A wheel module swivels under a vehicle and must be stopped before its cables are over-twisted. Two of these parts stand on the turning plate and one hangs from the fixed plate above, and they strike each other.

- The plates are parallel, 25 mm thick, with 56 mm between them.
- All three sit 300 mm from the swivel axis. A gear ring lies inside them, with its teeth reaching to 255 mm.
- Two flat proximity switches, 12 mm high and with a range of 8 mm, lie on the turning plate at the same radius. The hanging part must pass over them and trip them, 5° before it strikes.
- Each of the three parts is held by one M16 × 50 screw of class 10.9, which comes through the plate from its far side.
- The wheels can drive the module into the stop with 3.4 kN m, which is 11.4 kN at this radius.
- The holes in the plates can be placed to suit the part's width.
- Road dirt and water reach it. 360 a year.

A round stop needs no aligning: whichever way it turns on its screw, it meets its partner on the same line. That allows one part in all three places.

It is 40 mm in diameter and 40 mm long. In the 56 mm gap the upper and lower ones overlap by 24 mm, and each stays 16 mm clear of the opposite plate. The hanging one passes 4 mm above the switches, well within their range. Toward the gear ring 25 mm are left.

The blow acts about 28 mm above the plate, so 11.4 kN tips the boss with 320 N m. An M16 screw tightened to about 100 kN keeps a 40 mm foot closed up to at least 500 N m, and its friction holds about 15 kN sideways.

The thread runs right through, so either end can stand on the plate. C45 resists dents better than mild steel. The part is turned from bar, tapped and zinc plated.

The part in OpenSCAD (millimetres):

```openscad
// Stop boss.

$fn = 96;

LEAD = 0.8;
BOSS_D = 40;
BOSS_L = 40;
BORE_D = 16;
eps = 0.01;

// A turned piece with both outer corners chamfered.
module turned(d, length, lead = LEAD) {
    rotate_extrude()
        polygon([
            [0, 0],
            [d / 2 - lead, 0],
            [d / 2, lead],
            [d / 2, length - lead],
            [d / 2 - lead, length],
            [0, length]
        ]);
}

difference() {
    turned(BOSS_D, BOSS_L);
    translate([0, 0, -eps])
        cylinder(d = BORE_D, h = BOSS_L + 2 * eps);
}
```
